Two of these, 47.6 mm apart, form the upper arm of a desktop robot, and I want one part for both sides. That makes 2,000 a year.

Shoulder and elbow axes are 95.25 mm apart. At the shoulder each plate is driven by its own servo horn. At the elbow the near plate carries a horn, while the far plate runs on a plain 7.3 mm nylon pin. A horn is 24 mm across, with a 7.2 mm hub 1 mm proud and four 1.7 mm holes on an 8.4 mm radius. It fits its shaft only in steps of 15°, yet the two shoulder servos must end up exactly aligned.

Two spacers with 4-40 threads join the plates midway between the axes, 8.5 mm to either side of the centre line.

The shoulder brings 0.29 N m into each plate, and the elbow 0.31 N m into the near one. At the shoulder the turntable lies 13.2 mm below the axis. Expect knocks and falls.

The part has to be the same on both sides, so both ends get the same cut-outs. A 7.6 mm hole clears a horn's hub, and at the far elbow it is the bearing for the 7.3 mm pin.

Beside each hole are two curved slots, 2.4 mm wide on the horn's 8.4 mm radius. They let the plate turn 15° either way, a whole spline step, so any angle can be set before the screws are tightened. The joint then holds by friction: two flanged screws at 100 N and a coefficient of 0.3 give 0.5 N m, above the 0.31 N m needed.

The outline is a bar with round ends, 24.4 mm wide. That covers the horn, leaves 2.6 mm outside the slots and clears the turntable by 1 mm.

I cut it by laser from 3.2 mm polycarbonate, which takes the knocks. Through the spacers' holes, the weakest section, the modulus is 191 mm³, so even both servos' 580 N mm on one plate gives only 3 MPa.

The part in CadQuery (millimetres):

```python
"""Upper arm plate."""

import math

import cadquery as cq

SHEET = 3.2  # 1/8 inch polycarbonate
SCREW_CLEAR = 3.3
TAPPING_CLEAR = 2.4
SPLINE_TEETH = 24
HORN_R = 8.4  # circle of the horn's four holes
HUB_HOLE = 7.6
SPLINE_STEP = 360 / SPLINE_TEETH
LINK = 95.25
ARM_W = 24.4
ARM_SPACER_V = 8.5
ARM_SPACERS = [(LINK / 2, -ARM_SPACER_V), (LINK / 2, ARM_SPACER_V)]


def polar(radius, angle):
    return (
        radius * math.cos(math.radians(angle)),
        radius * math.sin(math.radians(angle)),
    )


def horn_holes():
    """The horn's pilot, and two curved slots that trim a spline step each way: the screws are tightened with the servo driven to its centre.
    Each clamps 100 N, 12 MPa under its flange, and the two hold 0.5 N m by friction on the horn."""
    inner = HORN_R - TAPPING_CLEAR / 2
    outer = HORN_R + TAPPING_CLEAR / 2
    holes = cq.Workplane("XY").circle(HUB_HOLE / 2)
    for side in (90, 270):
        start, end = side - SPLINE_STEP, side + SPLINE_STEP
        holes = (
            holes.moveTo(*polar(outer, start))
            .threePointArc(polar(outer, side), polar(outer, end))
            .tangentArcPoint(polar(inner, end), relative=False)
            .threePointArc(polar(inner, side), polar(inner, start))
            .tangentArcPoint(polar(outer, start), relative=False)
            .close()
        )
    return holes.extrude(SHEET)


holes = horn_holes()
plate = (
    cq.Workplane("XY")
    .center(LINK / 2, 0)
    .slot2D(LINK + ARM_W, ARM_W)
    .extrude(SHEET)
    .cut(holes)
    .cut(holes.translate((LINK, 0, 0)))
)
spacer_holes = (
    cq.Workplane("XY").pushPoints(ARM_SPACERS).circle(SCREW_CLEAR / 2).extrude(SHEET)
)

result = plate.cut(spacer_holes)
```
